Two arms carry a 3D printer's heated bed like a fork; 800 are needed a year. Datum for each: its upper edge, at the face of the cross-piece behind it.

- Behind: a cross-piece with 4.5 mm holes for M4 screws, 11 and 35 mm below the datum, on the arm's centreline. The screws project 8 mm.
- Above: a flat 5 mm plate that reaches 197 mm forwards, with 4.5 mm holes for M4 at 22, 100 and 186 mm. These screws project 7 mm.
- Load: 51 N down at the front end, when a 3 kg print stands on the bed's corner, plus 13 N of bed weight at mid-length. A print's layers are 0.2 mm, so bending should stay well below that.
- Room: 57 mm below the datum at the lowest position, and 15 mm to each side of the centreline.
- The chamber is warm.

Bending grows towards the root, so the arm's depth does too: 11 mm at the front, 43 mm over the last 30 mm. The deep root also gives the two end screws their 24 mm spacing. The arm is cut out of 8 mm rolled 6061-T6 plate, so the sides need no machining.

Thickness follows from the threads. M4 holes enter the narrow edges from above and from behind, and 8 mm leaves 2 mm of wall on either side. They are 8 and 10 mm deep.

At the root the moment is 51 N × 197 mm + 13 N × 99 mm = 11.3 N·m. On 8 × 43 mm that is under 5 MPa. With the taper, 51 N bends the front end by about 0.07 mm, a third of a layer. An arm of 11 mm depth all along would bend about thirty times as much.

CAD program (CadQuery, mm):

```python
"""Bed arm. Its origin is the top of its root."""

import cadquery as cq

BED_TOP = 150
YOKE_H = 40
YOKE_PITCH = 24
BED_T = 10
BED_GAP = 24
CARRIER, CARRIER_TOP = (208, 196, 5), BED_TOP - BED_T - BED_GAP
ARM_T = 8
ARM_L = 197
ARM_TIP = 11
ARM_ROOT = 43
ARM_SCREW_Y = (-186, -100, -22)
ARM_TOP = CARRIER_TOP - CARRIER[2]
YOKE_Z = ARM_TOP - ARM_ROOT + YOKE_H / 2
PITCH = {2: 0.4, 2.5: 0.45, 3: 0.5, 4: 0.7, 5: 0.8, 6: 1, 8: 1.25}  # ISO metric coarse


def hole(d, depth, plane, points):
    return cq.Workplane(plane).pushPoints(points).circle(d / 2).extrude(depth)


def tapped(d, depth, plane, points):
    """A blind thread, drilled two and a half pitches deeper."""
    drill = hole(d - PITCH[d], depth + 2.5 * PITCH[d], plane, points)
    return hole(d, depth, plane, points).union(drill)


arm = (
    cq.Workplane("YZ")
    .polyline([(0, 0), (-ARM_L, 0), (-ARM_L, -ARM_TIP), (-30, -ARM_ROOT), (0, -ARM_ROOT)])
    .close()
    .extrude(ARM_T / 2, both=True)
    .edges("|X")
    .edges(cq.selectors.NearestToPointSelector((0, -ARM_L, -ARM_TIP)))
    .fillet(4)
    .cut(tapped(4, 8, "YX", [(y, 0) for y in ARM_SCREW_Y]))
    .cut(tapped(4, 10, "XZ", [(0, YOKE_Z - ARM_TOP + s * YOKE_PITCH / 2) for s in (-1, 1)]))
)

result = arm
```
